This part houses the computer and the controls on the back of a walking exoskeleton. It closes against a flat sheet-metal cover. Positions are behind that cover, and below the 16 mm cable hole in it.
- Four 2.9 mm tapping screws come through the cover: 33 each side of the middle, 4 and 142 below.
- Computer: 48 wide, 27 deep, 86 high, from 18 below; 5 W.
- Its sockets face right, width × height: 14 × 16 at 17 behind, 30 below; 12 × 12 at 19, 46; 8 × 14 at 17, 61; 8 × 8 at 22, 74 and at 12, 86.
- On the left: stop button, 16 mm thread, body 26 deep from the wall's outer face, at 20, 42; rocker switch, 12.7 × 19, at 18, 95; charging jack, 8 mm thread, at 18, 122.
- Room: 60 behind the cover.
- 20 a year.

Eight openings on two sides, bosses inside and a hood over the cable hole would need a mould with slides, which 20 boxes a year can't pay for. Sintered nylon makes it in one piece with no tooling.

The computer's width and the button's body behind the left wall set the width, 86 mm. The depth is 38 mm, and above the computer the box drops to a shallow hood that only covers the cable hole and lets the warm air out. Walls are 2 mm.

Each socket's window has 0.3 mm of play all round, which leaves 1.4 mm of wall between the closest ones. The holes for button, switch and jack have 0.1 to 0.2 mm of play.

The screws enter from the cover's side, so none show at the back. Their 8 mm bosses have 2.3 mm holes and are tied to the side walls by ribs. Five slots in the rear wall, below the computer, let air in. Above the computer, the warm air would have only the cable hole to leave by, which it would share with the leads, so three more slots, 50 × 2.5 mm, go through the hood's rear wall, 8, 14 and 20 mm above the middle of the cable hole. The outer edges are chamfered, since people lean on it.

CAD program (build123d, mm):

```python
"""Rear box. x runs forward, y to the left and z up; the cover's rear face is at x = -207.91, and the middle of its cable hole at y = 0, z = 300."""

from math import atan2, degrees, hypot
from build123d import *

THIN = 0.91
UP = (0, 0, 1)
FORE = (1, 0, 0)
OUT = (0, 1, 0)
CASE_REAR = -207
REAR_BOX = (-246, 147, 281, 335)
REAR_BOX_Y = 43
REAR_BOX_SCREWS = [(y, z) for y in (-33, 33) for z in (158, 296)]


def outline(*corners):
    """A sketch through corners (x, y) or (x, y, radius)."""
    points = [c[:2] for c in corners]
    turn = sum(a[0] * b[1] - a[1] * b[0] for a, b in zip(points, points[1:] + points[:1]))
    with BuildSketch() as sk:
        Polygon(*(points if turn > 0 else points[::-1]), align=None)
        for c in corners:
            if len(c) > 2 and c[2]:
                fillet(sk.vertices().sort_by_distance((c[0], c[1], 0))[0], c[2])
    return sk.sketch


def panel(x0, x1, y0, y1, r=0):
    return outline((x0, y0, r), (x1, y0, r), (x1, y1, r), (x0, y1, r))


def discs(d, *centres):
    with BuildSketch() as sk:
        with Locations(*(centres or [(0, 0)])):
            Circle(d / 2)
    return sk.sketch


def slot(a, b, width):
    with BuildSketch() as sk:
        with Locations(((a[0] + b[0]) / 2, (a[1] + b[1]) / 2)):
            SlotCenterToCenter(hypot(b[0] - a[0], b[1] - a[1]), width, rotation=degrees(atan2(b[1] - a[1], b[0] - a[0])))
    return sk.sketch


def slab(sketch, axis, a, b, mode=Mode.ADD):
    """Extrudes a sketch from a to b along x (drawn in y, z), y (drawn in x, z) or z (drawn in x, y)."""
    plane, way = {"x": (Plane.YZ.offset(a), FORE), "y": (Plane.XZ.offset(-a), OUT), "z": (Plane.XY.offset(a), UP)}[axis]
    extrude(plane * sketch, b - a, dir=way, mode=mode)


def cut(sketch, axis, a, b):
    slab(sketch, axis, a, b, Mode.SUBTRACT)


COVER_X = CASE_REAR - THIN
SOCKETS = [(-225, 270, 14, 16), (-227, 254, 12, 12), (-225, 239, 8, 14), (-230, 226, 8, 8), (-220, 214, 8, 8)]  # x, z and their sizes: RJ45, round, USB, and two serial ports
STOP_AT, SWITCH_AT, JACK_AT = (-228, 258), (-226, 205), (-226, 178)  # on the left side

x, z0, z1, z2 = REAR_BOX
y = REAR_BOX_Y
with BuildPart() as p:
    slab(outline((COVER_X, z0 - 8), (x, z0, 4), (x, z1 + 4, 3), (COVER_X - 17, z1 + 4), (COVER_X - 8, z2 - 6, 4), (COVER_X, z2)), "y", -y, y)
    chamfer(p.edges().filter_by(lambda e: abs(abs(e.center().Y) - y) < 0.01 and e.center().X < COVER_X - 1), 1)
    cut(outline((COVER_X, z0 - 5.5), (x + 2, z0 + 2), (x + 2, z1 + 2), (COVER_X - 15, z1 + 2), (COVER_X - 6, z2 - 8), (COVER_X, z2 - 4)), "y", -y + 2, y - 2)
    slab(discs(8, *REAR_BOX_SCREWS), "x", COVER_X - 10, COVER_X)
    for sy, sz in REAR_BOX_SCREWS:
        slab(panel(sy, sy * (y - 1) / abs(sy), sz - 2, sz + 2), "x", COVER_X - 10, COVER_X)
    cut(discs(2.3, *REAR_BOX_SCREWS), "x", COVER_X - 10, COVER_X)
    for sx, sz, w, h in SOCKETS:
        cut(panel(sx - w / 2 - 0.3, sx + w / 2 + 0.3, sz - h / 2 - 0.3, sz + h / 2 + 0.3), "y", -y, -y + 3)
    cut(discs(16.2, STOP_AT) + discs(8.1, JACK_AT) + panel(SWITCH_AT[0] - 6.45, SWITCH_AT[0] + 6.45, SWITCH_AT[1] - 9.6, SWITCH_AT[1] + 9.6), "y", y - 3, y)
    for z in range(z0 + 14, z0 + 44, 6):
        cut(slot((-24, z), (24, z), 2.5), "x", x, x + 3)
    for z in range(z2 - 27, z2 - 14, 6):  # the warm air leaves through the hood's rear wall
        cut(slot((-24, z), (24, z), 2.5), "x", COVER_X - 17, COVER_X)

result = p.part
```
